A plastic tank with a cone bottom, 38° from vertical, hangs in a steel cradle, and this part links the cradle's two rings at four places. All sizes are from the tank's axis and the lower ring's top. The lower ring is 95 mm in outside radius and 25 mm high. The upper ring is 309.75 mm in inside radius and spans 265 to 290 mm up. The cone's surface is at 94 mm radius at the datum height, and the part must lie along it to help support the plastic. It passes through a notch 27 mm wide in the tank. Each one carries 700 N vertically, 1,050 N on test. Yearly need: 2,400, for a wet room.

Lying along the cone, a 25 x 4 mm bar helps support the plastic and leaves 1 mm a side in the notch. It is S235 flat stock, sawn and later powder coated with the stand.

The bar leans 38°, so 1,050 N vertically is 1,050 / cos 38° = 1,330 N along it, or 13 MPa of direct tension. The rest of the strength is there for bending under the wort.

Both ends are cut 52° off square, parallel to each other. They then stand upright against the rings' faces, one outside the lower ring and one inside the upper, and both can be welded without filler pieces.

The length along the bar is 348 mm. It is taken to where the bar's two edges meet the curved upper ring; the middle then stands only 0.25 mm off, which the weld closes.

The part in FreeCAD (millimetres):

```python
"""Strap. Both ends are cut so that they stand upright against the rings' faces; x = 0 lies on the cone.

z runs up along the leaning bar. The origin is at its lower end, 95 mm from the tank's axis and 1.3 mm above the lower ring's top.
"""

from math import hypot, radians, sin, sqrt, tan
import FreeCAD as App
import Part
from FreeCAD import Vector

BAR_W, BAR_T = 25, 3
STAND_W = 474
LOWER_RING_R = 95
UPPER_RING_T, STRAP_T = 6, 4  # with the tank full, each strap pulls sideways on both rings with 550 N
UPPER_RING_R = hypot(STAND_W / 2 - BAR_T, STAND_W / 2 - BAR_W) - UPPER_RING_T  # inside; the outside meets the legs' toes
CONE_ANGLE = 38
STRAP_L = (sqrt(UPPER_RING_R**2 - (BAR_W / 2) ** 2) - LOWER_RING_R) / sin(radians(CONE_ANGLE))
STRAP_MITRE = 90 - CONE_ANGLE


def slope(angle):
    return tan(radians(angle))


skew = STRAP_T * slope(STRAP_MITRE)
profile = [(0, 0), (STRAP_T, -skew), (STRAP_T, STRAP_L - skew), (0, STRAP_L), (0, 0)]
outline = Part.makePolygon([Vector(x, -BAR_W / 2, z) for x, z in profile])
strap = Part.Face(outline).extrude(Vector(0, BAR_W, 0))

result = strap
Part.show(result)
```
